- One part for three places at the top of a welded cabinet: above the door, across the middle and at the rear.
- 600 needed a year, three to a cabinet.
- Datum: cabinet centreline and floor.
- It fills the 480 mm between 60 mm deep uprights or side rails.
- Height available: the door's top edge is at 666.6 mm, the frame's top at 700 mm.
- Middle and rear: three M5 screws enter one upright face at -200, 0 and 200 mm, 684 mm high. They hold a panel or a 150 N electrical plate.
- Front: an M5 door pivot enters the underside 212 mm right of centre, 11 mm behind the front face. The door weighs about 3.5 kg.
- Threads are bought inserts with 7 mm bodies and 8 mm rims, to lie flush.
- The air inside is dry; the frame is coated after welding.

Different rails would need more than one jig. One rail with both hole patterns serves all places, and the unused holes do no harm.

It is S235 tube, 60 x 30 mm with a 2.5 mm wall, sawn to 480 mm. With its underside at 669 mm it clears the door by 2.4 mm and ends 1 mm below the frame's top. Even if the whole 150 N hung at mid-span, the moment would be 150 x 480 / 4 = 18,000 N mm; on a section modulus of about 4,000 mm³ that is 4.5 MPa.

The inserts' holes are 7 mm, countersunk 0.5 mm, so that panels lie flat. Three sit at mid-height of one face and one in the underside. The sawn ends' outer edges are broken 0.3 mm by hand.

The model, in build123d:

```python
"""Top cross rail. The origin is the middle of its underside, 669 mm above the floor; +x is the cabinet's right and +y its rear, but the middle rail stands turned half round."""

import math
from collections import namedtuple
from functools import cache
from build123d import *

UP = (0, 0, 1)
FRONT = (0, -1, 0)
EDGE_BREAK = 0.3  # on the cut edges that a hand meets; drawn on the pieces that are dressed by hand, left undrawn on those that are only milled or tumbled
PITCH = {3: 0.5, 4: 0.7, 5: 0.8, 6: 1, 8: 1.25, 10: 1.5, 12: 1.75, 16: 2}  # ISO 261, coarse
RIVET_NUT_HOLE = {5: 7, 6: 9}
RIVET_NUT_RIM = 0.5
DRILL_POINT = 140
CABINET_W = 600
TUBE, TUBE_WALL, TUBE_R, TOP_TUBE_H = 60, 2.5, 5, 30
CROSS_L = CABINET_W - 2 * TUBE
RAIL_SCREW_XS = (-200, 0, 200)
DOOR_W = 472
PIVOT_IN = 11
PIVOT_ASIDE = 24
PIVOT_X = DOOR_W / 2 - PIVOT_ASIDE
CUT = Mode.SUBTRACT
Holes = namedtuple("Holes", "kind d depth way points through sink sink_depth", defaults=(False, 0, 0))


def both(width):
    return -width / 2, width / 2


def facing(point, way, across=None):
    """The place at point whose z runs along way."""
    return Plane(origin=point, x_dir=across, z_dir=way).location


def outline(plane, corners):
    """A sketch through corners (u, v), or (u, v, radius) where they are round."""
    clockwise = sum(a[0] * b[1] - a[1] * b[0] for a, b in zip(corners, [*corners[1:], corners[0]])) < 0
    with BuildSketch(plane) as sketch:
        Polygon(*[c[:2] for c in corners[:: -1 if clockwise else 1]], align=None)
        for u, v, radius in (c for c in corners if len(c) == 3):
            fillet(sketch.vertices().sort_by_distance((u, v, 0))[0], radius)
    return sketch.sketch


def oblong(us, vs, radius=0):
    return [(u, v, radius)[: 3 if radius else 2] for u, v in ((us[0], vs[0]), (us[1], vs[0]), (us[1], vs[1]), (us[0], vs[1]))]


def prism(plane, corners, length, mode=Mode.ADD, taper=0):
    extrude(outline(plane, corners), length, taper=taper, mode=mode)


def turned(*profile, mode=Mode.ADD):
    """A revolve about z through (diameter, z)."""
    revolve(outline(Plane.XZ, [(d / 2, z) for d, z in profile]), Axis.Z, mode=mode)


def for_rivet_nuts(way, points, size=5):
    return Holes("rivet", RIVET_NUT_HOLE[size], TUBE_WALL, way, points, True)


def pilot(holes):
    """Diameter and full-diameter depth of the drilled hole."""
    if holes.kind == "tap":
        return round(round((holes.d - PITCH[holes.d]) * 20 + 1e-6) / 20, 2), holes.depth + (0 if holes.through else 3 * PITCH[holes.d])
    return (holes.d - 0.2, holes.depth + 1) if holes.kind == "ream" else (holes.d, holes.depth)


@cache
def hole_shape(holes):
    d, depth = pilot(holes)
    mouth = [(holes.sink, 0), (holes.sink, holes.sink_depth), (holes.d, holes.sink_depth)] if holes.sink else [(holes.d, 0)]
    if holes.kind == "rivet":
        mouth = [(d + 2 * RIVET_NUT_RIM, 0), (d, RIVET_NUT_RIM)]
    step = [(d, holes.depth), (d, depth)] if d < holes.d else []
    point = depth + d / 2 / math.tan(math.radians(DRILL_POINT / 2))
    with BuildPart() as hole:
        turned((0, 0), *mouth, (holes.d, holes.depth), *([(0, holes.depth)] if holes.through else [*step, (0, point)]))
    return hole.part


def drill(*sets):
    for holes in sets:
        shape = hole_shape(holes._replace(way=None, points=None))
        with Locations(*[facing(p, holes.way) for p in holes.points]):
            add(shape, mode=CUT)


def tube(length, height):
    """A length of hollow section along x, standing on z = 0."""
    ends, wall = Plane.YZ.offset(-length / 2), TUBE_WALL
    prism(ends, oblong(both(TUBE), (0, height), TUBE_R), length)
    prism(ends, oblong(both(TUBE - 2 * wall), (wall, height - wall), TUBE_R - wall), length, CUT)


LOW_FACE_HOLES, TOP_FACE_HOLES = (for_rivet_nuts(FRONT, [(x, TUBE / 2, height / 2) for x in RAIL_SCREW_XS]) for height in (TUBE, TOP_TUBE_H))
LINTEL_HOLES = for_rivet_nuts(UP, [(PIVOT_X, PIVOT_IN - TUBE / 2, 0)])
TOP_CROSS_HOLES = [TOP_FACE_HOLES, LINTEL_HOLES]


def make_rail_tube(length, height, *holes):
    with BuildPart() as rail:
        tube(length, height)
        chamfer([e for end in rail.faces().filter_by(Axis.X) for e in end.outer_wire().edges()], EDGE_BREAK)
        drill(*holes)
    return rail.part


result = make_rail_tube(CROSS_L, TOP_TUBE_H, *TOP_CROSS_HOLES)
```
